Please design the top closure of the chassis beam on our glass handler. The beam is a hollow box with two upright side plates, inner faces 72 mm apart. Take the knee in their top edges as datum. Forward of it the edges run level for 375 mm; rearward they climb at 39° for 845 mm. The knee is a hollow corner of 10 mm radius. A nose plate closes the front end below your part, with its front face at 375 mm. The rear end stays open.

The closed beam is 143 mm deep on the slope and 80 mm wide over the side plates. It carries 4.2 kN m at the column's lower pin, 635 mm up the slope, with your part in compression. It lives outdoors. We need 60 a year.

This piece turns two side plates into a closed box, so it must run unbroken past the knee. I make it as one strip of 4 mm S355, 72 mm wide, laser-cut and bent once through 39°. Two strips would need a cross weld right at the knee.

The inside bend radius is 10 mm, to match the hollow corner in the side plates. The strip then lies flush with their edges and can be welded along both. Measured to the corner of its underside, the legs are 376 and 846 mm long.

With 4 mm walls all round, the sloping box has a section modulus of about 66,000 mm³. The 4.2 kN m then makes 63 MPa, far below the steel's 355 MPa. A press brake bends the strip without special tooling.

The model, in build123d:

```python
"""Spine roof."""

from functools import cache
from math import cos, dist, radians, sin, tan
from build123d import *

SPINE_W, SPINE_T, SPINE_R = 80, 4, 10
SPINE_Z = (85, 205)
SPINE_NOSE_Y = 1085
SPINE_DRAIN_D = 10
KNEE_Y = 710
SPINE_SLOPE = 39
SPINE_RISE = 845


def polar(r, angle):
    return r * cos(radians(angle)), r * sin(radians(angle))


def turned_by(point, angle):
    c, s = polar(1, angle)
    return point[0] * c - point[1] * s, point[0] * s + point[1] * c


def plus(a, b):
    return a[0] + b[0], a[1] + b[1]


def up_spine(rise, below):
    """A point of the spine's slope: so far up it from the knee, and so far below its top."""
    return plus((KNEE_Y, SPINE_Z[1]), turned_by((-rise, -below), -SPINE_SLOPE))


SPINE_INNER = SPINE_W - 2 * SPINE_T
KNEE_HIGH = (KNEE_Y - SPINE_T * tan(radians(SPINE_SLOPE / 2)), SPINE_Z[1] - SPINE_T)
SPINE_ROOF_LEGS = (SPINE_NOSE_Y - KNEE_HIGH[0], dist(KNEE_HIGH, up_spine(SPINE_RISE, SPINE_T)))


def rounded(*corners):
    """A face through corners (x, y), or (x, y, radius)."""
    with BuildSketch() as face:
        Polygon(*[corner[:2] for corner in corners], align=None)
        for x, y, radius in (corner for corner in corners if len(corner) == 3):
            fillet(face.vertices().sort_by_distance((x, y, 0))[0], radius)
    return face.sketch


def fold_section(level, leg, angle, t, r):
    """A folded strip seen along x: it lies on z = 0 up to its outer corner at the origin, and rises from there."""
    tip = polar(leg, angle)
    return Plane.YZ * rounded((-level, 0), (0, 0, r + t), tip, plus(tip, polar(t, angle + 90)), (-t * tan(radians(angle / 2)), t, r), (-level, t))


def holes(d, *places):
    with Locations(*places):
        Hole(d / 2)


def spine_strip(legs, drain=None):
    with BuildPart() as piece:
        extrude(fold_section(*legs, SPINE_SLOPE, SPINE_T, SPINE_R), SPINE_INNER / 2, both=True)
        if drain:
            holes(SPINE_DRAIN_D, drain)
    return piece.part


@cache
def make_spine_roof():
    return spine_strip(SPINE_ROOF_LEGS)


result = make_spine_roof()
```
